The last gear of a steering servo turns the steering arm 90 degrees each way in damp air, with 0.226 N m at stall. Heights are in mm above the bearing column that it stands on.

A potentiometer shaft, 1.5 across and 1.1 over its flat, rises 5.7 on the gear's axis and must follow it without play. At mid-travel its flat faces the driving pinion. The driving pinion (10 teeth, module 0.4, 20 degrees, tips 4.98) stands 7.2 away from z = 2.2 to 6.65 and needs a 2.5:1 reduction. Below it, on the same axis, a 10.9 wheel turns from z = 0.2 to 2.2.

The cover's roof is at z = 7.6, with a 6.06 bore up to z = 9.0. Stop ribs hang to z = 6.85, from 3.45 to 6.9 off the axis, with faces 67 degrees either side of the direction to the pinion. The arm needs a 46-tooth spline, 5.9 over the tips, from z = 9.2 to 13.0, and a 2 mm thread-forming screw. The room is 11.2 wide. Yearly need: 200,000.

Wheel, journal, stop and spline are one acetal moulding, because acetal slides well in a plain bearing and swells little in damp air. The wheel has 25 teeth and a 4.3 mm face; root stress at stall is estimated at 48 MPa against about 65, to be tested.

The neighbouring wheel's tips pass 1.75 mm from this axis, so the lower hub is only 2.9 mm across. A core from below, 2.4 mm deep, leaves a rim about 1.3 mm thick under the teeth instead of a solid lump.

The shaft enters a D socket. Two crush beads on its flat press the shaft against the round back, which removes play from the angle reading.

A 40-degree tab on top of the wheel, opposite the pinion, meets the stops after 93 degrees. Teeth on that side never mesh, so a flat there takes the gate. The 6.0 mm journal runs with 0.06 mm of play, and a 1.6 mm pilot takes the arm screw.

The part in CadQuery (millimetres):

```python
"""Output gear."""

import math
import cadquery as cq

WALL = 1.0
DRAFT = 0.5
LEAD_IN = 0.2
FLOOR_BLEND = 0.25
Z_TOP = 30.2
COLLAR_H = 0.4


class Stage:
    def __init__(self, module, angle, pinion, wheel, centres, shift, pinion_d, wheel_d, backlash, clearance):
        self.module, self.angle = module, angle
        self.pinion, self.wheel = pinion, wheel
        self.centres, self.shift = centres, shift
        self.pinion_d, self.wheel_d = pinion_d, wheel_d
        self.backlash, self.clearance = backlash, clearance


STAGE_4 = Stage(0.4, 20, 10, 25, 7.2, 0.05, 4.98, 10.9, 0.07, 0.1)
WHEEL_ROOT_ROUND = 0.22  # in millimetres: it rises to just under the flank that the pinion's tip works on


def involute(angle):
    return math.tan(angle) - angle


def wheel_shift(stage):
    alpha, teeth = math.radians(stage.angle), stage.pinion + stage.wheel
    working = math.acos(stage.module * teeth / 2 * math.cos(alpha) / stage.centres)
    return teeth * (involute(working) - involute(alpha)) / (2 * math.tan(alpha)) - stage.backlash / (2 * stage.module * math.sin(alpha)) - stage.shift


SOCKET_PLAY = 0.05
BEAD_R, BEAD_CRUSH = 0.25, 0.04  # crush beads, and how far their mate flattens each
Z_DECK, DECK_T = 17.9, 0.9
Z_COLUMN = 21.6
FACE_GAP = 0.15
END_FLOAT = 0.15
SHORT_SOCKET = 1.2
SOCKET_FLOOR = 0.45
FACE_1, FACE_2, FACE_3, FACE_4 = 0.9, 1.25, 2.0, 4.3
WEB_2 = 0.8
PINION_L = 1.25
PINION_PROUD = 0.1
JOURNAL_D, JOURNAL_PROUD = 6.0, 0.2
SPLINE_D, SPLINE_ROOT_D, SPLINE_TEETH, SPLINE_LAND, SPLINE_CHAMFER, Z_SPLINE = 5.9, 5.6, 46, 0.08, 0.25, 34.6
ARM_PILOT_D, ARM_MOUTH_D = 1.6, 2.2  # takes a 2 mm thread-forming arm screw
ARM_PILOT_DEPTH = 5
OUTPUT_HUB_D, THRUST_D, OUTPUT_CORE_D, OUTPUT_CORE_DEPTH = 2.9, 6.6, 6.7, 2.4
BEAD_PITCH = 0.8  # two beads on the D socket's flat take up the feedback's backlash
TAB_ANGLE = 40
GATE_FLAT = 5.1
POT_SHAFT_D, POT_SHAFT_FLAT, POT_SHAFT_L = 1.5, 1.1, 10.3
Z_UNDER_DECK = Z_DECK - DECK_T
Z_ROOF = Z_TOP - WALL
Z_GEAR_1 = Z_DECK + FACE_GAP
Z_PINION = Z_GEAR_1 + FACE_1 + PINION_PROUD - PINION_L
Z_HOOD_CEILING = Z_PINION + PINION_L + END_FLOAT
Z_SHORT_PIN = Z_HOOD_CEILING + SOCKET_FLOOR
Z_HOOD = Z_SHORT_PIN + SHORT_SOCKET
Z_GEAR_2 = Z_HOOD + WEB_2 - FACE_2
Z_GEAR_3 = Z_GEAR_2 + FACE_2 + FACE_GAP
Z_WHEEL_4 = Z_GEAR_3 + FACE_3 + FACE_GAP
Z_WHEEL_4_TOP = Z_WHEEL_4 + FACE_4


def level(z):
    return cq.Workplane("XY", origin=(0, 0, z))


def lean(height):
    return height * math.tan(math.radians(DRAFT))


def polar(radius, degrees):
    return (radius * math.cos(math.radians(degrees)), radius * math.sin(math.radians(degrees)))


def involute_gear(stage, teeth, shift, tip_d, mate_d, root_round, first_tooth):
    """Outline of a spur gear with rounded roots that clear its mate's tips; one tooth points along first_tooth."""
    module, alpha = stage.module, math.radians(stage.angle)
    base_r, tip_r = module * teeth / 2 * math.cos(alpha), tip_d / 2
    root_r = stage.centres - mate_d / 2 - stage.clearance
    foot_r = max(base_r, root_r + root_round)
    at_base = (math.pi / 2 + 2 * shift * math.tan(alpha)) / teeth + involute(alpha)
    half = lambda r: math.degrees(at_base - involute(math.acos(min(base_r / r, 1))))
    radii = [foot_r + (tip_r - foot_r) * (k / 4) ** 1.5 for k in range(5)]
    pitch, slope = 360 / teeth, math.degrees(math.acos(min(base_r / foot_r, 1)))
    outline = cq.Workplane("XY")
    for k in range(teeth):
        a = first_tooth + k * pitch
        down, up = a + half(foot_r), a + pitch - half(foot_r)
        outline = (
            outline.spline([polar(r, a - half(r)) for r in radii])
            .threePointArc(polar(tip_r, a), polar(tip_r, a + half(tip_r)))
            .spline([polar(r, a + half(r)) for r in reversed(radii)])
            .spline(
                [polar(foot_r, down), polar(root_r, a + pitch / 2), polar(foot_r, up)],
                tangents=[polar(-1, down - slope), polar(1, up + slope)],
            )
        )
    return outline.close()


def wheel(stage, toward):
    """Outline of the stage's wheel, with a gap toward its pinion."""
    return involute_gear(stage, stage.wheel, wheel_shift(stage), stage.wheel_d, stage.pinion_d, WHEEL_ROOT_ROUND, toward + 180 / stage.wheel)


wheel_z, wheel_top, thrust_top, journal_top, top = (z - Z_COLUMN for z in (Z_WHEEL_4, Z_WHEEL_4_TOP, Z_ROOF - END_FLOAT, Z_TOP + COLLAR_H + JOURNAL_PROUD, Z_SPLINE))
pitch, land = 360 / SPLINE_TEETH, math.degrees(SPLINE_LAND / SPLINE_D)

# Spline, chamfered at its end
tooth = ((SPLINE_D / 2, -land), (SPLINE_D / 2, land), (SPLINE_ROOT_D / 2, pitch / 2 - land), (SPLINE_ROOT_D / 2, pitch / 2 + land))
chamfer = (
    cq.Workplane("XZ")
    .moveTo(SPLINE_D / 2 + SPLINE_CHAMFER, top)
    .lineTo(SPLINE_D / 2 - SPLINE_CHAMFER, top)
    .lineTo(SPLINE_D / 2 + SPLINE_CHAMFER, top - 3 * SPLINE_CHAMFER)
    .close()
    .revolve(360, (0, 0, 0), (0, 1, 0))
)
spline = (
    level(journal_top)
    .polyline([polar(r, k * pitch + a) for k in range(SPLINE_TEETH) for r, a in tooth])
    .close()
    .extrude(top - journal_top)
    .cut(chamfer)
)

# Wheel, cored from below, and its hub
core_top = wheel_z + OUTPUT_CORE_DEPTH
core = cq.Solid.makeCone(OUTPUT_CORE_D / 2, OUTPUT_CORE_D / 2 - LEAD_IN, OUTPUT_CORE_DEPTH, cq.Vector(0, 0, wheel_z))
hub = cq.Solid.makeCone(OUTPUT_HUB_D / 2, OUTPUT_HUB_D / 2 + lean(core_top), core_top)
gear = (
    wheel(STAGE_4, 0)
    .extrude(FACE_4)
    .translate((0, 0, wheel_z))
    .cut(core)
    .union(hub)
    .edges()
    .filter(lambda e: abs(e.Center().z - core_top) < 1e-3)
    .fillet(2 * FLOOR_BLEND)
)

# Journal; thrust ring and stop tab
journal = level(wheel_top).circle(JOURNAL_D / 2).extrude(journal_top - wheel_top)
thrust_ring = level(wheel_top).circle(THRUST_D / 2).extrude(thrust_top - wheel_top)
tab = (
    level(wheel_top)
    .moveTo(0, 0)
    .lineTo(*polar(STAGE_4.wheel_d / 2, 180 - TAB_ANGLE / 2))
    .threePointArc((-STAGE_4.wheel_d / 2, 0), polar(STAGE_4.wheel_d / 2, 180 + TAB_ANGLE / 2))
    .close()
    .extrude(thrust_top - wheel_top)
)
gear = gear.union(journal).union(thrust_ring).union(tab).union(spline)

# Flat for the gate, where no tooth works
gear = gear.cut(
    cq.Workplane("XY", origin=(-GATE_FLAT - STAGE_4.wheel_d, 0, 0))
    .box(STAGE_4.wheel_d, STAGE_4.wheel_d, top, centered=(False, True, False))
)

# Pilot for the arm screw; D socket for the potentiometer
gear = (
    gear.faces(">Z")
    .workplane(origin=(0, 0, top))
    .cskHole(ARM_PILOT_D, ARM_MOUTH_D, 90, depth=ARM_PILOT_DEPTH)
)
socket_d, socket_flat = POT_SHAFT_D + SOCKET_PLAY, POT_SHAFT_FLAT + SOCKET_PLAY
bead_x = POT_SHAFT_FLAT - POT_SHAFT_D / 2 - BEAD_CRUSH + BEAD_R
d_section = (
    cq.Sketch()
    .push([(SOCKET_PLAY / 2, 0)])  # the beads seat the shaft on the socket's round back, on the gear's axis
    .circle(socket_d / 2)
    .reset()
    .push([(SOCKET_PLAY / 2 + socket_flat, 0)])
    .rect(socket_d, socket_d, mode="s")
    .reset()
    .push([(bead_x, -BEAD_PITCH / 2), (bead_x, BEAD_PITCH / 2)])
    .circle(BEAD_R, mode="s")
    .reset()
)
socket = cq.Workplane("XY").placeSketch(d_section).extrude(Z_UNDER_DECK + POT_SHAFT_L + 2 * FACE_GAP - Z_COLUMN)
mouth = cq.Solid.makeCone(POT_SHAFT_D / 2 + LEAD_IN, POT_SHAFT_FLAT - POT_SHAFT_D / 2, 3 * LEAD_IN)

result = gear.cut(socket).cut(mouth)
```
